- Drives a gearbox from an 18.5 kW motor by a banded V-belt with three SPB ribs, 19 mm apart.
- The gearbox's pulley has a datum diameter of 315 mm; the speed must fall by 1.575.
- Datum: the shoulder of the motor's shaft, 60 mm across. The shaft is 48 mm in diameter and 110 mm long, with a key 14 x 9 x 70 and an M16 thread in its end for a bolt with a 64 mm washer.
- The belt's middle runs 70 mm from the shoulder.
- Between motor and belt, 9 to 12 mm from the shoulder, the pulley passes a guard plate with a 92 mm hole.
- 120 N m at 1,470 rpm, 180 N m at the peak.
- Indoors, dry, with some belt dust. 120 a year.

A ratio of 1.575 to a 315 mm pulley gives a datum diameter of 200 mm. The rim is 207 mm across and runs at 16 m/s, which suits cast iron. At 120 a year a sand mould is affordable, and it saves turning the hollows beside the web from solid.

The mould parts in the middle of an 18 mm web, with 3° of draft to both sides. The rim is 63 mm wide and keeps about 10 mm of iron under its three 38° grooves.

The hub is 111 mm long, 1 mm more than the shaft. So the end washer presses it against the shoulder and not against the shaft's end. Toward the motor it is an 84 mm neck, which clears the guard's hole by 4 mm all round. The lathe also grips it there, and cuts bore and grooves in one chucking, so they run true.

At the peak the key presses on the hub with 7.5 kN / (56 x 3.5 mm), about 38 MPa. The finished pulley is balanced.

The model, in OpenSCAD:

```openscad
// Motor pulley. x = 0 is the belt's middle, and x runs toward the motor: the shaft's shoulder lies at x = 70.
// MOTOR_X (that shoulder), PULLEY_FACE and BELT_X are places along the whole machine; only their differences count here.

$fn = 192;
eps = 0.01;

DRAFT = 1;

MOTOR_X = -320;
PULLEY_FACE = -431;
BELT_X = -390;
MOTOR_PULLEY = 200;
MOTOR_SHAFT = 48;
PULLEY_HUB = 84;
PULLEY_WEB = 18;
PULLEY_RIM = 28;

// SPB grooves
SPB_WIDTH = 14;
SPB_OVER = 3.5;
SPB_DEPTH = 17.5;
SPB_PITCH = 19;
SPB_ANGLE = 38;
SPB_COUNT = 3;

KEY = [14, 9, 5.5];  // DIN 6885: width, height, depth in the shaft
keyway_top = MOTOR_SHAFT / 2 - KEY[2] + KEY[1] + 0.3;

// The rim's radius and half width, and the ends of the hub.
rim = MOTOR_PULLEY / 2 + SPB_OVER;
half = SPB_PITCH * (SPB_COUNT - 1) / 2 + 12.5;
hub = [PULLEY_FACE - BELT_X, MOTOR_X - BELT_X];

function groove_half(below_rim) = SPB_WIDTH / 2 + (SPB_OVER - below_rim) * tan(SPB_ANGLE / 2);

// Revolves a profile of (place along the axis, radius) about X.
module turned() {
    rotate([0, 90, 0])
        rotate_extrude()
            mirror([1, -1])
                children();
}

// Rounds the inner corners of a profile.
module inner_fillets(r) {
    offset(r = -r) offset(delta = r) children();
}

// Parted in the middle of the web.
module pulley_casting() {
    slope = tan(3 * DRAFT);
    root = PULLEY_HUB / 2 + 6;
    under = rim - PULLEY_RIM;
    web = PULLEY_WEB / 2;

    function side(way, end) = [
        [way * end, 0],
        [way * end, root - slope * end],
        [way * web, root - slope * web],
        [way * web, under],
        [way * (half + 3), under + slope * (half + 3 - web)],
        [way * (half + 3), rim + 3]
    ];
    left = side(-1, 3 - hub[0]);
    right = side(1, hub[1] + 3);

    inner_fillets(6)
        polygon(concat(left, [[0, rim + 4]], [for (k = [5:-1:0]) right[k]]));
}

// The faces that the lathe leaves.
module pulley_turning() {
    sleeve = PULLEY_HUB / 2;
    inner_fillets(0.8)
        polygon([
            [hub[0], 0], [hub[0], sleeve + 12], [-half, sleeve + 12],
            [-half, rim - 1], [1 - half, rim], [half - 1, rim], [half, rim - 1],
            [half, sleeve], [hub[1] - 1, sleeve], [hub[1], sleeve - 1], [hub[1], 0]
        ]);
}

module grooves() {
    top = groove_half(-eps);
    floor_half = groove_half(SPB_DEPTH);
    for (k = [0:SPB_COUNT - 1])
        translate([SPB_PITCH * (k - (SPB_COUNT - 1) / 2), 0])
            polygon([
                [-top, rim + eps], [-floor_half, rim - SPB_DEPTH],
                [floor_half, rim - SPB_DEPTH], [top, rim + eps]
            ]);
}

// The profile of a bore, with a lead-in at both mouths.
module bored(d, lead) {
    r = d / 2;
    polygon([
        [hub[0] - eps, -1], [hub[0] - eps, r + lead + eps], [hub[0] + lead, r],
        [hub[1] - lead, r], [hub[1] + eps, r + lead + eps], [hub[1] + eps, -1]
    ]);
}

module keyway() {
    translate([hub[0] - eps, -KEY[0] / 2, 0])
        cube([hub[1] - hub[0] + 2 * eps, KEY[0], keyway_top]);
}

difference() {
    turned()
        difference() {
            intersection() {
                pulley_casting();
                pulley_turning();
            }
            grooves();
            bored(MOTOR_SHAFT, 0.5);
        }
    keyway();
}
```
